- Closes the underside of a vacuum pump's bearing space and carries the electrical feedthrough. It comes off for service.
- Heights are from the face on which the feedthrough seals, up being into the pump.
- Feedthrough: flange 76 mm across and 5 thick with its own O-ring, four M4 screws on 67, body 42 across entering by 1. Leads from the pump are soldered to its 43 pins before it is fitted.
- Pump base: a seat facing down at +6, in a recess 141 across. The opening is 106, with an O-ring of 110 bore round it.
- Controller lid: at −6, with an 80 mm hole for the feedthrough.
- Screw heads of the bearing unit come down to +21; slack leads are stowed beneath them.
- Inside is thin nitrogen, outside air: 0.1 MPa × π × 55² = 950 N pushing inward.
- 300 a year.

The room below sets the plate's thickness. From the seat to the controller's lid there are 12 mm. A 6 mm plate and M5 heads of 5 mm use 11, so 1 mm stays clear.

That is strong enough. A plain disc held at the O-ring would see about 1.24 × 0.1 × (55/6)² = 10 MPa, and even a doubling at the central hole is far below the yield of 6061-T6.

It is too thin for the feedthrough's threads, whose drilled holes are 7.9 mm deep and would pierce the vacuum wall. A raised ring, 58 to 78 mm across, makes the cover 11 mm thick there and leaves 3.1 mm of metal over each hole. The 50 mm opening clears the feedthrough's body and gives its leads a way in.

Six cover screws on 128 mm lie outside the O-ring, so their holes can go right through. It is turned, and left bare, as only nitrogen touches it inside.

The part in build123d (millimetres):

```python
"""Bottom cover."""

from math import cos, radians, sin
from build123d import *

PITCH = {3: 0.5, 4: 0.7, 5: 0.8, 6: 1, 8: 1.25, 10: 1.5, 12: 1.5, 9.73: 0.907, 13.16: 1.337}
CLEAR = {3: 3.4, 4: 4.5, 5: 5.5, 6: 6.6, 8: 9}
TAP_DEPTH = {3: 7, 4: 11, 5: 12, 6: 14, 8: 16, 10: 18, 12: 11, 9.73: 10, 13.16: 12}
EDGE = 0.5
DOWN = (Align.CENTER, Align.CENTER, Align.MAX)
FLIP = Rot(180, 0, 0)


def polar(r, angle, *z):
    return (r * cos(radians(angle)), r * sin(radians(angle)), *z)


def circle(r, count, start=0):
    return [polar(r, start + 360 * k / count) for k in range(count)]


COVER_R = 70
COVER_T = 6
COVER_SCREWS, HEADER_SCREWS = circle(64, 6, 30), circle(33.5, 4, 45)
HEADER_R = 38
COVER = [(25, 0), (COVER_R, 0), (COVER_R, COVER_T), (HEADER_R + 1, COVER_T), (HEADER_R + 1, 11), (29, 11), (25, 7)]


def half_section(points, edge=EDGE):
    """A turned section, counter-clockwise in (r, z), with its square outer corners broken."""
    corners = [b for a, b, c in zip(points[-1:] + points, points, points[1:] + points[:1])
               if b[0] > 0 and (Vector(b) - Vector(a)).normalized().cross((Vector(c) - Vector(b)).normalized()).Z > 0.999]
    with BuildSketch(mode=Mode.PRIVATE) as sketch:
        Polygon(*points, align=None)
        if edge:
            chamfer([v for v in sketch.vertices() if any((Vector(v) - Vector(c)).length < 1e-4 for c in corners)], edge)
    return sketch.face()


def turned(points, edge=EDGE, mode=Mode.ADD):
    revolve(Plane.XZ * half_section(points, edge), Axis.Z, mode=mode)


def at(points, z=0, turn=Rot()):
    return [Pos(x, y, z) * turn for x, y in points]


def drilled(places, d, depth):
    with Locations(*places):
        Cylinder(d / 2, depth, align=DOWN, mode=Mode.SUBTRACT)


def tap_drill(d):
    return round(d - PITCH[d] + 0.001, 1)


def tapped(places, d, depth=None):
    depth = depth or TAP_DEPTH[d]
    drilled(places, d, depth)
    drilled(places, tap_drill(d), depth + 2 * PITCH[d])


with BuildPart() as part:
    turned(COVER)
    drilled(at(COVER_SCREWS, COVER_T), CLEAR[5], COVER_T)
    tapped(at(HEADER_SCREWS, 0, FLIP), 4, 6.5)

result = part.part
```
